A plate deck slides front to back in a laboratory machine. This arm joins its right end to a carriage behind a cover. Datum: the carriage plate's face, on its mid-line, level with the deck's top.
- Carriage plate: 44 mm wide. Two M4 screws come through it at ±15 mm, 5 mm below the datum, and reach 6.5 mm beyond its face.
- Deck: ends 35.5 mm from the face. Its underside has a recess up to 5 mm below the datum, 90.4 mm wide, ending 85.2 mm from the face, with 7 mm corners. M3 screws come down through it 77 mm from the face, at ±12 and ±36 mm.
- Cover: 33 to 34.5 mm from the face, with a slot from 2 mm above to 11 mm below the datum.
- Loads: 19 N down at the carriage, from a hand on the nearest plate; 42 N of belt pull along the travel, with the deck's mass centred about 310 mm out.
- Wiped with 70% ethanol.
- 300 a year.

The belt's pull does not only push this arm, it also twists it. With the deck's mass 310 mm out, 42 N can twist the joint by 42 x 0.31 = 13 N m in the plane of the deck. So the arm is wide and flat: 90 mm across, and 85 mm long.

It is milled from 6061 bar in two thicknesses. Under the deck it is 5 mm thick and fills the recess, flush with the deck's underside. Beyond the deck's end it is 10 mm thick, which leaves 3 mm of metal above and below each M4 thread in its end. It passes the cover's slot with 2 mm free above and 1 mm below.

The twist pulls on the farther M4 screw with at most 13,000 / 37 = 350 N, taken about the edge of the carriage plate. The 6.5 mm of thread carries that.

The corners have the recess's 7 mm radius, so the arm fits into it with 0.2 mm at each side. The M3 threads go right through. Anodising suits the wiping with ethanol.

The model, in OpenSCAD:

```openscad
// Upper arm. The brief's datum, on the carriage plate's face, is at [281, 0, 0];
// x rises toward the carriage, and z upward.

$fn = 96;

eps = 0.01;

PITCH = 0.7;  // M4, ISO metric coarse
DECK_T = 10;
DECK_X = [-304, 245.5];
SLIDER_X = [281, 291];

// Upper deck
arm_half = 45;
screw_x = 204;
screw_ys = [12, 36];

// Deck screws
deck_screw_d = 3;

// Arm screws
arm_screw_d = 4;
arm_screw_length = 12;
arm_screw_x = SLIDER_X[1] - 4.5;
arm_screw_y = 15;

// A box between limits, its upright edges rounded to r.
module block(xs, ys, zs, r) {
    translate([xs[0], ys[0], zs[0]])
        linear_extrude(zs[1] - zs[0])
            offset(r = r) offset(delta = -r)
                square([xs[1] - xs[0], ys[1] - ys[0]]);
}

// A blind tapped hole down from the screw's head, with room under the tip.
module tap_for(d, length, pitch) {
    depth = length + 2 * pitch;
    translate([0, 0, -depth])
        cylinder(d = d, h = depth);
    translate([0, 0, -depth - 2 * pitch])
        cylinder(d = d - pitch, h = depth + 2 * pitch);
}

difference() {
    block([screw_x - 8, SLIDER_X[0]], [-arm_half, arm_half], [-DECK_T, 0], r = 7);

    // Seat for the deck
    translate([0, -arm_half - eps, -DECK_T / 2])
        cube([DECK_X[1], 2 * (arm_half + eps), DECK_T / 2 + eps]);

    // Deck screws, tapped through
    for (s = [-1, 1], y = screw_ys)
        translate([screw_x, s * y, -DECK_T - eps])
            cylinder(d = deck_screw_d, h = DECK_T + 2 * eps);

    // Arm screws, from the carriage plate's side
    for (s = [-1, 1])
        translate([arm_screw_x, s * arm_screw_y, -DECK_T / 2])
            rotate([0, 90, 0])
                tap_for(arm_screw_d, arm_screw_length, PITCH);
}
```
